A small camera drone needs an underside that houses its slide-in battery, video board and tilting camera. Datum: ground, midway between the rotors; y forward, z up, mm.

- Joint with the shell above: z 15.9. 1.4 x 4 screws enter from outside at (±14.3, −15) and (±14.3, 45.6) and need 2.8 of thread above the joint. Dowel holes of 1.7 at (±13.5, 3).
- Battery: 22.8 wide, z 5.7 to 15.7, slides in from the tail until its front is at y 10. A sprung catch, 8 wide, drops to z 4.7 with its square face at y −3; a finger must reach it. A grip hangs below the battery's tail.
- Power plug: 8 wide, underside z 8.9. Its flanges, 12 wide and down to z 7.9, leave a gap from y 11.1 to 12.2.
- Video board: 27 wide, y 15.5 to 42.8, underside z 9.3, screws at (±11, 18).
- Camera: 3 mm pins at y 57, z 15.9, half in this part. Barrel 14 in diameter and 19 wide. When it looks level, a lug behind it at x 7, reaching back to y 48.7, rests on this part at z 15.9. Its flex runs back to the video board.
- Battery and board give off heat.
- Yearly need: 300,000.

A battery pushed in blind must arrive square on its plug, so guidance comes first. Long rails stand 0.1 mm off each side of the pack, and runners carry it at z 5.7. The mouth ends of both are eased. The wall at the end of the bay stands between the plug's flanges, with gussets behind it to take the push. It is 0.8 mm thick at its top and widens with its draft to 0.96 mm at the flanges' lower ends, which leaves 0.14 mm of their gap free. With a top of 1 mm it would be 1.16 mm thick there, 0.06 mm more than the gap.

The part is an injection moulding in ABS, 1 mm thick. Its underside lies at z 4.5, so the catch drops 0.8 mm into a window in the floor. The window is 12 x 10.5 mm, enough for a fingertip. A second opening at the tail gives access to the grip.

Scallops in the sides let a driver reach the screws. They leave 1 mm under each head, and so 3 mm of screw above the joint. Two pegs locate the cover.

The video board rests on two screw posts and on ribs further forward. The camera's pins lie in half-round notches in the rim, which need no slide. Three rows of 1.2 mm slots let heat out.

The part in FreeCAD (millimetres):

```python
"""Belly cover. Battery bay, room for the Wi-Fi board and the lower half of the camera's fork"""

import math
import FreeCAD as App
import Part
from FreeCAD import Vector

WALL = 1.0
PIN_DRAFT = 0.6
LEAD_IN = 0.3
PLAY = 0.1  # a side, between mouldings that run on each other
SCREW_PILOT = 1.1
SCREW_HOLE = 1.6
SCREW_RECESS = 3.1
BOSS_D = 3.2
BELLY_Z, FLOOR_Z = 4.5, 15.9  # undersides of the belly cover and of the lower shell
TAIL_Y = -52.8
BELLY = [(BELLY_Z, [(12.7, -48), (12.7, -34), (12.7, -20), (12.7, 12), (12.7, 40), (12.6, 47)]),
         (9, [(13.2, -49.3), (14.4, -34), (16.2, -20), (16.2, 12), (16.2, 45), (14.8, 59)]),
         (FLOOR_Z, [(13.4, -49.5), (14.6, -34), (16.4, -20), (16.4, 12), (16.4, 45), (15, 62)])]
BELLY_SCREWS = [(14.3, -15), (14.3, 45.6)]
BELLY_DOWEL, DOWEL_D = (13.5, 3), 1.5
VENT_W, VENT_PITCH = 1.2, 3.2
CAMERA_Y = 57
BARREL_R = 7
STUB_PIN_D = 3
STUB_PIN_TO = 12
CAMERA_BAY = (10.3, 48.3, 24)  # half width, rear wall, roof
TILT_LUG_X = 7
WIFI_Z = 9.3
WIFI_BOARD, WIFI_SCREWS = (13.5, 15.5, 42.8), [(-11, 18), (11, 18)]
CASE_HALF = 11.4
CASE_FRONT = 10
CASE_BOTTOM = 5.7
PACK_Z = 8.1
PACK_T = 0.8
CONTACT_W = 8
CONTACT_H = 3.4
CONTACT_Z = PACK_Z + PACK_T + CONTACT_H / 2
LATCH_Y = -3
LATCH_L = 11.5
LATCH_W = 8
GRIP_HALF = 7
RAIL_X, RAIL_Z, MOUTH_Y = CASE_HALF + PLAY, 9, -46.5


def tan(degrees):
    return math.tan(math.radians(degrees))


def both_sides(half):
    """The whole outline, anticlockwise, from its right half."""
    return [*half, *((-x, y) for x, y in reversed(half))]


def pairs(*places):
    return [(side * x, y) for x, y in places for side in (1, -1)]


def oblong(x0, x1, y0, y1):
    x0, x1, y0, y1 = *sorted((x0, x1)), *sorted((y0, y1))
    return [(x0, y0), (x1, y0), (x1, y1), (x0, y1)]


def inset(points, by):
    """A polygon with each side moved inward."""
    corners = list(zip([points[-1], *points], points, [*points[1:], points[0]]))
    way = math.copysign(1, sum(b[0] * c[1] - c[0] * b[1] for _, b, c in corners))
    moved = []
    for a, b, c in corners:
        m, n = (Vector(p[1] - q[1], q[0] - p[0], 0).normalize() for p, q in ((a, b), (b, c)))
        shift = (m + n) * (way * by / (1 + m.dot(n)))
        moved.append((b[0] + shift.x, b[1] + shift.y))
    return moved


def polygon(points):
    """A closed wire through the points."""
    return Part.makePolygon([*points, points[0]])


def layers(*sections):
    """A faceted solid through (z, outline) sections."""
    return Part.makeLoft([polygon([Vector(x, y, z) for x, y in points]) for z, points in sections], True, True)


def drafted(points, root, tip, draft):
    """The outline at z = root, narrowing toward z = tip."""
    return layers((root, points), (tip, inset(points, abs(tip - root) * tan(draft))))


def rib(x0, x1, y0, y1, root, tip):
    """A rib or pad of these sizes at its tip, which thickens toward its root."""
    return drafted(oblong(x0, x1, y0, y1), tip, root, -PIN_DRAFT)


def turned(*profile):
    """A solid of revolution about z, from (radius, z) corners."""
    face = Part.Face(polygon([Vector(r, 0, z) for r, z in profile]))
    return face.revolve(Vector(0, 0, 0), Vector(0, 0, 1), 360)


def post(d, root, tip, lead=0.0, draft=PIN_DRAFT):
    """A boss or pin of diameter d at its tip, with draft and a lead-in chamfer."""
    back = math.copysign(lead, root - tip)
    end = [(d / 2, tip + back), (d / 2 - lead, tip)] if lead else [(d / 2, tip)]
    return turned((0, root), (d / 2 + abs(tip + back - root) * tan(draft), root), *end, (0, tip))


def bore(d, mouth, floor, lead=LEAD_IN):
    """A straight seat or pilot hole with a lead-in at its mouth."""
    return turned((0, mouth), (d / 2 + lead, mouth), (d / 2, mouth + math.copysign(lead, floor - mouth)), (d / 2, floor), (0, floor))


def across(profile, x0, x1):
    """A side profile (y, z) drawn out from x0 to x1."""
    return Part.Face(polygon([Vector(x0, y, z) for y, z in profile])).extrude(Vector(x1 - x0, 0, 0))


def hull(sections, by):
    """A tub through layers of half plans; with "by", the room in it, which runs on past the top."""
    (z0, first), *middle, (z1, last) = [(z, both_sides(half)) for z, half in sections]
    if not by:
        return layers((z0, first), *middle, (z1, last))
    share = by / (middle[0][0] - z0)
    floor = [(x + (u - x) * share, y + (v - y) * share) for (x, y), (u, v) in zip(first, middle[0][1])]
    return layers((z0 + by, inset(floor, 1.25 * by)), *((z, inset(points, 1.1 * by)) for z, points in middle), (z1 + 0.5, inset(last, by)))


def camera_bay(by):
    """The notch in the chin in which the camera tilts. It widens downward, through lower shell and belly alike."""
    half, back, roof = CAMERA_BAY
    plan = oblong(-half - by, half + by, back - by, 80)
    return layers((0, inset(plan, -FLOOR_Z * tan(PIN_DRAFT))), (FLOOR_Z, plan), (roof + by, inset(plan, (roof - FLOOR_Z) * tan(PIN_DRAFT))))


def pin_bearing():
    return Part.makeCylinder(STUB_PIN_D / 2 + PLAY, 2 * STUB_PIN_TO + 0.6, Vector(-STUB_PIN_TO - 0.3, CAMERA_Y, FLOOR_Z), Vector(1, 0, 0))


def bay_mouth():
    return rib(-CASE_HALF - 0.2, CASE_HALF + 0.2, TAIL_Y, MOUTH_Y, FLOOR_Z + 0.3, BELLY_Z + WALL)


def belly_notches():
    """Notches in the belly's rim: the pack's mouth, the way for the camera's flex, the camera's bearing."""
    return [bay_mouth(), rib(-4.6, 4.6, CAMERA_BAY[1] - 1.5, CAMERA_BAY[1] + 0.6, FLOOR_Z + 0.3, FLOOR_Z - 3.5), pin_bearing()]


def belly_recesses():
    """Scallops in the belly's sides, up which a driver reaches its screws from outside."""
    r, root, seat = SCREW_RECESS / 2, BELLY_Z - 1, FLOOR_Z - WALL
    return [post(2 * r, root, seat).translated(Vector(x, y, 0)).fuse(rib(x, math.copysign(18, x), y - r, y + r, root, seat)) for x, y in pairs(*BELLY_SCREWS)]


def chin(by):
    """All that lies below the belly's sloping underside beside the camera, or below a plane so far inside it."""
    (z0, low), (z1, high) = BELLY[:2]
    y0, y1 = low[-1][1], high[-1][1]
    slope = (z1 - z0) / (y1 - y0)
    top = [(y, z0 + by * math.hypot(1, slope) + (y - y0) * slope) for y in (80, 40)]
    return across([(40, 0), (80, 0), *top], -20, 20)


def rounded_opening(x, y, width, length, r):
    """A cutter through the belly's underside, with its low corner at x, y."""
    box = Part.makeBox(width, length, WALL, Vector(x, y, BELLY_Z))
    return box.makeFillet(r, [e for e in box.Edges if e.BoundBox.ZLength > WALL / 2])


def vent(x, y, length, width):
    """A cutter for a slot along y, centred on x, y."""
    r, a, z = width / 2, length / 2 - width / 2, BELLY_Z
    p1, p2 = Vector(x + r, y - a, z), Vector(x + r, y + a, z)
    p3, p4 = Vector(x - r, y + a, z), Vector(x - r, y - a, z)
    outline = [Part.LineSegment(p1, p2), Part.Arc(p2, Vector(x, y + a + r, z), p3),
               Part.LineSegment(p3, p4), Part.Arc(p4, Vector(x, y - a - r, z), p1)]
    return Part.Face(Part.Wire([e.toShape() for e in outline])).extrude(Vector(0, 0, WALL))


floor, wall_y = BELLY_Z + WALL, CASE_FRONT + 1.15
fittings = []
for places, boss, web in ((BELLY_SCREWS, SCREW_RECESS + 2.1, SCREW_RECESS + 2.1), ([BELLY_DOWEL], BOSS_D, WALL)):
    for x, y in pairs(*places):
        fittings += [post(boss, BELLY_Z, FLOOR_Z).translated(Vector(x, y, 0)), rib(x, math.copysign(18, x), y - web / 2, y + web / 2, BELLY_Z, FLOOR_Z)]
# The end of the bay, with the slot for the battery plug. Its top is thinned, so that its draft still clears the plug's flanges.
bay_end = rib(-18, 18, wall_y + 0.1, wall_y + WALL - 0.1, BELLY_Z, FLOOR_Z - 0.5)
plug_slot = rib(-CONTACT_W / 2 - PLAY, CONTACT_W / 2 + PLAY, wall_y - 1, wall_y + 2, FLOOR_Z, CONTACT_Z - CONTACT_H / 2)
fittings.append(bay_end.cut(plug_slot))
for x, y in WIFI_SCREWS:
    fittings.append(post(BOSS_D, BELLY_Z, WIFI_Z).translated(Vector(x, y, 0)))
for side in (1, -1):
    x0, x1 = side * (CONTACT_W / 2 + 2.5), side * (CONTACT_W / 2 + 3.7)  # gussets take the push of the pack, and run on under the Wi-Fi board
    fittings += [rib(x0, x1, wall_y + 0.5, WIFI_BOARD[1] - 0.4, BELLY_Z, FLOOR_Z - 2), rib(x0, x1, wall_y + 0.5, 24, BELLY_Z, WIFI_Z - 1.3)]
    fittings.append(rib(side * (WIFI_BOARD[0] - 1.2), side * 18, 36, 37, BELLY_Z, WIFI_Z))
    # A rail and a runner guide the pack from the mouth to its contacts; near the tail the rail is one with the wall.
    rail = [(RAIL_X + 0.5, MOUTH_Y - 3), (RAIL_X, MOUTH_Y + 2), (RAIL_X, wall_y + 0.5), (RAIL_X + WALL, wall_y + 0.5), (RAIL_X + WALL, -32), (18, -32), (18, MOUTH_Y - 3)]
    fittings.append(drafted([(side * x, y) for x, y in rail], RAIL_Z, BELLY_Z, -PIN_DRAFT))
    fittings.append(across([(MOUTH_Y + 0.5, BELLY_Z), (wall_y + 0.5, BELLY_Z), (wall_y + 0.5, CASE_BOTTOM), (MOUTH_Y + 2, CASE_BOTTOM), (MOUTH_Y + 0.5, floor)], side * (RAIL_X - 2), side * (RAIL_X + 0.5)))
fittings = fittings[0].multiFuse(fittings[1:]).common(hull(BELLY, WALL / 2))

room = hull(BELLY, WALL).cut(camera_bay(WALL)).cut(chin(WALL))

belly = hull(BELLY, 0).cut(camera_bay(0)).cut(room)
belly = belly.fuse(fittings)
belly = belly.fuse(layers((FLOOR_Z, oblong(TILT_LUG_X - 0.7, TILT_LUG_X + 0.7, CAMERA_BAY[1] - 0.5, CAMERA_Y - BARREL_R - 0.3)),
                          (FLOOR_Z - 6, oblong(TILT_LUG_X - 0.55, TILT_LUG_X + 0.55, CAMERA_BAY[1] - 0.4, CAMERA_BAY[1]))))  # the camera's stop, looking level
for cutter in [*belly_notches(), *belly_recesses()]:
    belly = belly.cut(cutter)
for x, y in pairs(BELLY_DOWEL):
    belly = belly.fuse(post(DOWEL_D, FLOOR_Z, FLOOR_Z + WALL, LEAD_IN).translated(Vector(x, y, 0)))
for x, y in pairs(*BELLY_SCREWS):
    belly = belly.cut(Part.makeCylinder(SCREW_HOLE / 2, WALL, Vector(x, y, FLOOR_Z - WALL)))
for x, y in WIFI_SCREWS:
    belly = belly.cut(bore(SCREW_PILOT, WIFI_Z, floor + 0.1, 0.2).translated(Vector(x, y, 0)))

openings = [
    # the pack's button clicks in here, and a thumb reaches it
    rounded_opening(-LATCH_W / 2 - 2, LATCH_Y - 0.15, LATCH_W + 4, LATCH_L - 1, 1.5),
    # room for a fingertip ahead of the pack's grip
    rounded_opening(-GRIP_HALF - 0.5, MOUTH_Y - 2 - 7.5, 2 * GRIP_HALF + 1, 15, 4),
]
for y in (-31, -15, 31):
    for i in range(6):
        openings.append(vent((i - 2.5) * VENT_PITCH, y, 12, VENT_W))
belly = belly.cut(openings)

result = belly.removeSplitter()
Part.show(result)
```
